A drone's 0.3 kg camera hangs in front of its nose on soft mounts; this part ties camera and mounts together. Forty are needed a year.

Positions are from the centre line at the body's seam, x across and y up:

- Soft mounts at (±17, ±16.5), with M3 threads 3 mm deep. The screws are 4 mm long and need at least 2 mm of thread.
- Camera: four M3 fixings at (±10, -5) and (±10, -15). Its back stands 4 mm ahead of the soft mounts' front faces, and it is fitted from the front.
- Two fixed safety legs, 7 mm thick and joined by a bar in front, pass through at (±9.5, 30). The part sags 1.7 mm and shakes; it must have at least 3.5 mm of free way round each leg, and must not come off them if the mounts tear.
- Room: 74 mm wide; nothing above y = 50, where air inlets and a connector lie.
- Outdoors, dry.

This is a flat carrier with many holes, so I laser-cut it from 6061-T6, tumble it and anodise it. The screws choose the sheet: 1.5 mm leaves 2.5 mm of each 4 mm screw in the mount's 3 mm thread, so it holds without bottoming.

The plate is 44 mm wide and runs from y = -22 to 41, inside the limit of 50. The mount holes are 3.4 mm, with their centres 5 mm from the side edges. For the camera, four drilled 4.2 mm holes take press-in standoffs, so the fitter needs no hand behind the plate.

The safety legs pass through 15 mm holes, which leaves 4 mm all round; after the sag 2.3 mm remains on the tight side. The holes are closed, with a 4 mm bridge between them and 3.5 mm above, so a torn-off plate stays threaded on the legs. A 22 x 16 mm window near the plate's centre takes out weight. An 11 mm hole lies in the middle of the camera's fixings.

CAD program (CadQuery, mm):

```python
"""Payload plate. The camera sits on four M3 standoffs, clear of the heads of the damper screws"""

import cadquery as cq

SIDES = (-1, 1)
CLEAR = {2: 2.4, 2.5: 2.9, 3: 3.4}  # clearance holes by thread
CLINCH_D = 4.2
PAYLOAD_W, PAYLOAD_Z, PAYLOAD_T, CAMERA_Z = 44, (-22, 41), 1.5, -10
CHIN_DAMPERS, NOSE_DAMPERS = ([(s * 17, end * 16.5) for s in SIDES] for end in SIDES)
DAMPERS = CHIN_DAMPERS + NOSE_DAMPERS
PAYLOAD_NUTS = [(a * 10, CAMERA_Z + b * 5) for a in SIDES for b in SIDES]
KEEPER_LEGS = [(s * 9.5, 30) for s in SIDES]
KEEPER_D = 7
KEEPER_PLAY = 4


def slab(w, h, z0, z1, at=(0, 0), r=5):
    """Rectangular pad with rounded corners, from z0 to z1."""
    return (
        cq.Workplane("XY")
        .box(w, h, z1 - z0, centered=(True, True, False))
        .edges("|Z")
        .fillet(r)
        .translate((at[0], at[1], z0))
    )


result = (
    slab(PAYLOAD_W, PAYLOAD_Z[1] - PAYLOAD_Z[0], 0, PAYLOAD_T, (0, sum(PAYLOAD_Z) / 2))
    .cut(slab(22, 16, 0, PAYLOAD_T, (0, 9)))
    .faces(">Z")
    .workplane(origin=(0, 0, 0))
    .pushPoints(DAMPERS)
    .hole(CLEAR[3])
    .pushPoints(PAYLOAD_NUTS)
    .hole(CLINCH_D)
    .pushPoints([(0, CAMERA_Z)])
    .hole(11)
    .pushPoints(KEEPER_LEGS)
    .hole(KEEPER_D + 2 * KEEPER_PLAY)
)
```
